Each side brush of a floor robot turns on a vertical spindle in a plastic tower. A pulley on the spindle's upper end drives it and keeps it from dropping out. Heights in mm from the tower's top.

- Spindle end: 4.6 square, from height 0 to 4.2, with a pilot for a 2.6 tapping screw, head 4.9 across.
- Tower: 10.6 across, bore 7. The pulley may touch its top only as a thrust face, with 0.2 of play.
- Belt: round silicone cord, 1.8 thick, centre at height 4.6. It comes from a pulley with a belt radius of 4 and must be slowed 3 to 1. It is stretched on by hand and slips if the brush jams.
- Brush torque 3 mN m at 220 rpm.
- Free room: radius 16, up to height 15.

Two per robot make 400,000 a year.

Slowing the belt 3 to 1 from a radius of 4 mm puts it at 12 mm here. The groove fits the 1.8 mm cord and its flanks open by 30 degrees, so the belt drops in when it is stretched over the 26 mm rim. The drive needs only 3 / 12 = 0.25 N at the belt.

I choose acetal because the hub also runs on the tower's top. It is injection moulded, with two side jaws for the groove.

The hub is 9 mm across and has a square socket of 4.75 mm, 4 mm deep. Its floor lands on the spindle's end, which leaves the hub 0.2 mm above the tower. The screw then clamps a 1.4 mm web and carries no torque.

A solid disc would be 4.2 mm thick and would sink in the mould. So it is hollowed from both sides, leaving about 1.5 mm behind the groove. Four ribs on top stiffen the web and stop short of the screw's head.

CAD program (build123d, mm):

```python
"""Brush pulley, upright on the spindle's axis. The tower's top, the brief's height 0, is at z = 30."""

from math import cos, radians, sin
from build123d import *

def polar(radius, angle, centre=(0, 0)):
    return centre[0] + radius * cos(radians(angle)), centre[1] + radius * sin(radians(angle))


RIB = 1.2
DRAFT, FINE_DRAFT = 1.0, 0.5
SCREW_HOLE_D = 2.9
END_PLAY = 0.2
BRUSH_TOWER_H = 30
SQUARE_W = 4.6
SQUARE_L = 4
BELT_CORD = 1.8
BELT_Z = 34.6
BIG_PULLEY_R = 12
PULLEY_W = 4.2
PULLEY_Z = BRUSH_TOWER_H + END_PLAY


def discs(d, z, *spots, bore=0):
    """Circles or rings at height z."""
    with BuildSketch(Plane.XY.offset(z)) as sketch:
        with Locations(*(spots or [(0, 0)])):
            Circle(d / 2)
            if bore:
                Circle(bore / 2, mode=Mode.SUBTRACT)
    return sketch.sketch


def pads(w, l, z, *spots, r=0, turn=0):
    """Rectangles at height z, w along x and l along y."""
    with BuildSketch(Plane.XY.offset(z)) as sketch:
        with Locations(*(spots or [(0, 0)])):
            RectangleRounded(w, l, r, rotation=turn) if r else Rectangle(w, l, rotation=turn)
    return sketch.sketch


def drafted(sketch, z, angle=FINE_DRAFT):
    """The sketch extruded up or down to height z, narrowing by the mould's draft."""
    start = sketch.faces()[0].center().Z
    with BuildPart() as prism:
        for face in sketch.faces():
            with BuildPart() as one:
                extrude(face, amount=z - start, dir=(0, 0, 1))
                sides = [f for f in one.faces() if abs(f.normal_at().Z) < 0.01]
                draft(sides, Plane((0, 0, start), z_dir=(0, 0, z - start)), angle)
    return prism.part


def rise(sketch, z, angle=FINE_DRAFT, mode=Mode.ADD):
    """Extrudes the sketch to height z in the piece that is being built, with draft."""
    if angle:
        add(drafted(sketch, z, angle), mode=mode)
    else:
        extrude(sketch, amount=z - sketch.faces()[0].center().Z, dir=(0, 0, 1), mode=mode)


def cut(sketch, z, angle=0):
    rise(sketch, z, angle, Mode.SUBTRACT)


def belt_groove(radius):
    """The room of the round belt in a pulley, with flanks that open by 30 degrees."""
    with BuildPart() as groove:
        with BuildSketch(Plane.XZ):
            with BuildLine():
                seat = CenterArc((radius, BELT_Z), BELT_CORD / 2, 105, 150)
                Polyline(seat @ 0, seat @ 0 + Vector(polar(2, 15)), seat @ 1 + Vector(polar(2, -15)), seat @ 1)
            make_face()
        revolve(axis=Axis.Z)
    return groove.part


z0, z1, web = BELT_Z - PULLEY_W / 2, BELT_Z + PULLEY_W / 2, PULLEY_Z + SQUARE_L
inner_d = 2 * BIG_PULLEY_R - BELT_CORD - 3
with BuildPart() as pulley:
    rise(discs(2 * BIG_PULLEY_R + 2, z0), z1, 0)
    add(belt_groove(BIG_PULLEY_R), mode=Mode.SUBTRACT)
    cut(discs(inner_d, z0), web, DRAFT)
    cut(discs(inner_d, z1), web + 1.4, DRAFT)
    for turn in (0, 90):
        rise(pads(inner_d + 1, RIB, web, turn=turn) - discs(7, web), z1, 0)
    rise(discs(9, web), PULLEY_Z)
    cut(pads(SQUARE_W + 0.15, SQUARE_W + 0.15, PULLEY_Z, r=0.4), web, FINE_DRAFT)
    cut(discs(SCREW_HOLE_D, web), z1)

result = pulley.part
```
